You are shaping the outer half of a toy robot's left foot, a silver-looking sole that closes round a drive unit. Its inner half meets it at the foot's middle plane. Measure x outward from there, y to the heel, z up from the floor.

- Drive unit: 7.2 mm half wide from y -26 to 10, then 11.6 mm to y 38. From y -19.5 to 8.5 it reaches down to z 1.2. Two 2.6 mm pegs at (15, 7.6) and (31, 7.6) reach x 14.6.
- Wheel: 23.6 mm in diameter at (-12, 11.8), x 9.5 to 12.9.
- Rollers: 7 mm in diameter, 12 mm long, at (-27.5, 3.9) and (42, 3.5), on 2 mm pins 18 mm long.
- A loose instep cover, y -37 to 44 and up to x 19.3, must be kept down. Its lower edge is at z 10.3, behind y 38 at 15.6.

Whole foot: at most 100 mm long. A child may push it with 40 N. 100,000 a year.

Everything the sole holds lies crosswise, so a shell that pulls straight outward can form every seat without slides. It is ABS with a 1.6 mm wall, moulded and sprayed silver. The foot is 89.6 mm long and this half 22 mm wide.

The underside is 1.2 mm off the floor. Windows let drive unit, wheel and rollers through, with 0.3 mm beside the unit and 0.6 mm beside the wheel.

Bosses at x 11.7 have 2.8 mm holes for the drive unit's pegs, so the 40 N push passes between sole and unit there. Two more bosses carry the roller pins in 2.1 mm holes and leave 0.3 mm beside each roller.

At toe and heel the rim leans in over the cover's wider lower edge and keeps it down once the halves close. Screw bosses at toe and heel take threads from the inner side, and their noses locate the other half. A rib ties the toe's boss to the floor. Shallow panel lines mark the side.

The model, in CadQuery:

```python
"""Left sole outer half."""

import math
import cadquery as cq

SOLE_WALL = 1.6
SKIN_DRAFT = 0.035
END_DRAFT = 0.02
RIB_DRAFT = 0.012
SHUT_OFF = 0.06
LINE_WIDTH, LINE_DEPTH = 0.7, 0.35
PLAY = 0.3
PILOT_D, BOSS_D, PILOT_DEPTH = 1.9, 4.8, 16
NOSE_D, NOSE = 4.4, 0.9
SOLE_ROWS = [(1.2, -39.6, 47.2, 21.2), (3.5, -41, 48.6, 22), (8, -40.6, 48.3, 21.8), (14, -38.4, 46.8, 20.8), (21, -35, 44.4, 19.6)]
FOOT_FULLNESS = 2.9
SOLE_RIM = [(-50, 19.5), (-26, 15.5), (-22.3, 12.6), (-6, 12.4), (-3, 14), (22, 14), (26, 12.8), (30, 15.5), (55, 21.5), (55, -5), (-50, -5)]
SOLE_LINES = [[(-42, 12.6), (-27, 11.6), (-23, 8.8), (-6, 8.4), (-2.5, 11.3), (9, 9.5), (26, 5), (28, 2.5)], [(-42, 4.4), (-8, 3.8), (-6, 7)], [(32, 12), (49, 13.6)]]
SOLE_SCREWS = [(-35, 6), (42.9, 11.4)]
TYRE_D = 23.6
TYRE_W = 3.4
WHEEL_X = 9.5
AXLE = (-12, TYRE_D / 2)
PIN_D = 2
BOX_HALF = 7.2
MOTOR_ROOM = 11.6
BOX_PEGS, BOX_PEG_D = [(15, 7.6), (31, 7.6)], 2.6
ROLLER_D = 7
ROLLER_L = 12
ROLLER_PIN_L = 18
TOE_LIFT = 0.4  # the foot stands on its tyres and heel roller; the toe roller only catches it when it pitches forward
ROLLERS = [(-27.5, ROLLER_D / 2 + TOE_LIFT), (42, ROLLER_D / 2)]


def oblong(u0, u1, v0, v1):
    return [(u0, v0), (u1, v0), (u1, v1), (u0, v1)]


def beside(points, gap, closed=True):
    """The points moved outward (or to the right of an open line) by gap, with mitred corners."""
    if closed and sum(a[0] * b[1] - b[0] * a[1] for a, b in zip(points, points[1:] + points[:1])) < 0:
        gap = -gap
    moved, count = [], len(points)
    for k, p in enumerate(points):
        legs = [(points[k - 1], p)] * (closed or k > 0) + [(p, points[(k + 1) % count])] * (closed or k < count - 1)
        first, last = (cq.Vector(b[1] - a[1], a[0] - b[0]).normalized() for a, b in (legs[0], legs[-1]))
        step = (first + last) * (gap / max(1 + first.dot(last), 0.3))
        moved.append((p[0] + step.x, p[1] + step.y))
    return moved


def strip(line):
    return beside(line, LINE_WIDTH / 2, False) + beside(line, -LINE_WIDTH / 2, False)[::-1]


def evenly(rows, count):
    """Rows at even steps, on curves that pass through the given ones and never overshoot them."""
    steps = [max(math.hypot(b[0] - a[0], b[1] - a[1]), math.hypot(b[0] - a[0], b[2] - a[2]), abs(b[3] - a[3])) for a, b in zip(rows, rows[1:])]
    rates = [[(v - u) / h for u, v in zip(a, b)] for a, b, h in zip(rows, rows[1:], steps)]
    slopes = [rates[0], *([2 * p * q / (p + q) if p * q > 0 else 0 for p, q in zip(a, b)] for a, b in zip(rates, rates[1:])), rates[-1]]
    spaced = []
    for i in range(count):
        s, k = i * sum(steps) / (count - 1), 0
        while k < len(steps) - 1 and s > steps[k]:
            s, k = s - steps[k], k + 1
        t, h = s / steps[k], steps[k]
        spaced.append([(1 + 2 * t) * (1 - t) ** 2 * a + t * (1 - t) ** 2 * h * p + t * t * (3 - 2 * t) * b + t * t * (t - 1) * h * q
                       for a, b, p, q in zip(rows[k], rows[k + 1], slopes[k], slopes[k + 1])])
    return spaced


def grown(given, grow):
    """Rows (z, from, to, height), moved out by grow."""
    rows = []
    for k, (z, y0, y1, height) in enumerate(given):
        before, after = given[max(k - 1, 0)], given[min(k + 1, len(given) - 1)]
        rises = [(q - p) / (after[0] - before[0]) for p, q in zip(before[1:], after[1:])]
        reach = [grow * min(math.hypot(1, rise), 1.7) for rise in rises]
        rows.append([z, y0 - reach[0], y1 + reach[1], height + reach[2]])
    rows[0][0] -= grow
    rows[-1][0] -= grow / 2
    return evenly(rows, 6 + len(given))


def arch(full):
    """Points of a section, evenly spaced from (-1, 0) over (0, 1) to (1, 0)."""
    radius = lambda t: (abs(math.cos(t)) ** full + abs(math.sin(t)) ** full) ** (-1 / full)
    return [(-radius(t) * math.cos(t), radius(t) * math.sin(t)) for t in (math.pi * k / 20 for k in range(21))]


def body(grow=0.0):
    """The sole's solid, grown all round, skinned through its sections; it reaches a little past the parting."""
    past = 0.8 - grow / 8
    rows, grid = grown(SOLE_ROWS, grow), []
    for k, (z, y0, y1, height) in enumerate(rows):
        middle, half = cq.Vector(-past, (y0 + y1) / 2, z), (y1 - y0) / 2
        up = cq.Vector(1, 0, END_DRAFT * (1 - 2 * k / (len(rows) - 1))) * (height + past)
        lean = min(SKIN_DRAFT * up.Length / half, 0.3)
        grid.append([middle + cq.Vector(0, half * x * (1 - y * lean), 0) + up * y for x, y in arch(FOOT_FULLNESS)])
    skin = cq.Face.makeSplineApprox(grid, tol=0.04, minDeg=3, maxDeg=3)
    edges = sorted(skin.Edges(), key=lambda edge: edge.positionAt(0.5).x)
    chords = [cq.Edge.makeLine(edge.startPoint(), edge.endPoint()) for edge in edges[2:]]
    outlines = [*([edge, chord] for edge, chord in zip(edges[2:], chords)), [*edges[:2], *chords]]
    faces = [cq.Face.makeFromWires(cq.Wire.assembleEdges(outline)) for outline in outlines]
    return cq.Solid.makeSolid(cq.Shell.makeShell([skin, *faces])).fix()


def block(outline, low=-3.0, high=36.0, true_at=15.0, draft=RIB_DRAFT):
    """An outline drawn along the pull, true to size at one height and narrower above it (wider, with a negative draft)."""
    wires = [cq.Wire.makePolygon([cq.Vector(h, *p) for p in beside(outline, (true_at - h) * draft)], close=True) for h in (low, high)]
    return cq.Solid.makeLoft(wires, True)


def rib(outline):
    """A rib that stands on the inside of a shell: true to size at the parting, thicker at its root."""
    return block(outline, true_at=0, draft=-RIB_DRAFT)


def post(u, v, d, low, high, draft=0.0):
    """A round pin or hole along the pull, d across at its low end."""
    base = cq.Plane(origin=(low, u, v), xDir=(0, 0.8, 0.6), normal=(1, 0, 0))
    if draft:
        pin = cq.Solid.makeCone(d / 2, d / 2 + draft * (high - low), high - low)
    else:
        pin = cq.Solid.makeCylinder(d / 2, high - low)
    return pin.moved(cq.Location(base))


def grooves(*lines):
    """Tools for panel lines in the sole's skin."""
    floor = body(-LINE_DEPTH)
    return [block(strip(line), low=0.4, draft=-RIB_DRAFT).cut(floor) for line in lines]


def pilot(u, v, mouth, depth=PILOT_DEPTH):
    """The tapered hole for a tapping screw, from the height of its mouth."""
    return post(u, v, PILOT_D, mouth - 0.1, mouth + depth, -RIB_DRAFT)


def screw_bosses(places):
    return [post(*p, BOSS_D, -3, 36, RIB_DRAFT).cut(pilot(*p, -NOSE)) for p in places]


def boss_noses(places):
    """The bosses' ends, which stand past the parting and locate the other half."""
    return [post(*p, NOSE_D, -NOSE, 0).cut(pilot(*p, -NOSE)) for p in places]


def sole_notches():
    """Windows in the floor for the gearbox, its wheels and the rollers."""
    floor = lambda y0, y1, wide: block(oblong(y0, y1, 0, 4.2), high=wide, true_at=wide, draft=SHUT_OFF)
    rollers = [post(*p, ROLLER_D + 1.8, -3, ROLLER_L / 2 + PLAY, -SHUT_OFF) for p in ROLLERS]
    return [floor(-21.6, 11.5, BOX_HALF + PLAY), floor(AXLE[0] - 9.3, AXLE[0] + 9.3, WHEEL_X + TYRE_W + 0.6), *rollers]


def sole():
    bosses = screw_bosses(SOLE_SCREWS)
    bosses += [post(*p, 4.6, ROLLER_L / 2 + PLAY, 36, RIB_DRAFT) for p in ROLLERS]
    wells = [post(*p, PIN_D + 0.1, 0, ROLLER_PIN_L / 2 + PLAY) for p in ROLLERS]
    bosses += [post(*p, 4.8, MOTOR_ROOM + 0.1, 36, RIB_DRAFT).cut(post(*p, BOX_PEG_D + 0.2, MOTOR_ROOM, 37, -RIB_DRAFT)) for p in BOX_PEGS]
    # the toe's boss is tied to the floor
    y, z = SOLE_SCREWS[0]
    bosses.append(rib(oblong(y - 1.6, y + 1.6, 2, z - 1.3)))
    behind = cq.Solid.makeBox(100, 600, 600, cq.Vector(-100, -300, -300))
    return (
        cq.Workplane(obj=body())
        .cut(cq.Workplane().newObject(grooves(*SOLE_LINES)))
        .cut(cq.Workplane(obj=body(-SOLE_WALL).cut(*bosses)))
        .intersect(cq.Workplane(obj=block(SOLE_RIM, true_at=18, draft=-SHUT_OFF)))
        .cut(cq.Workplane().newObject([*sole_notches(), *wells, behind]))
        .union(cq.Workplane().newObject(boss_noses(SOLE_SCREWS)))
    )


result = sole()
```
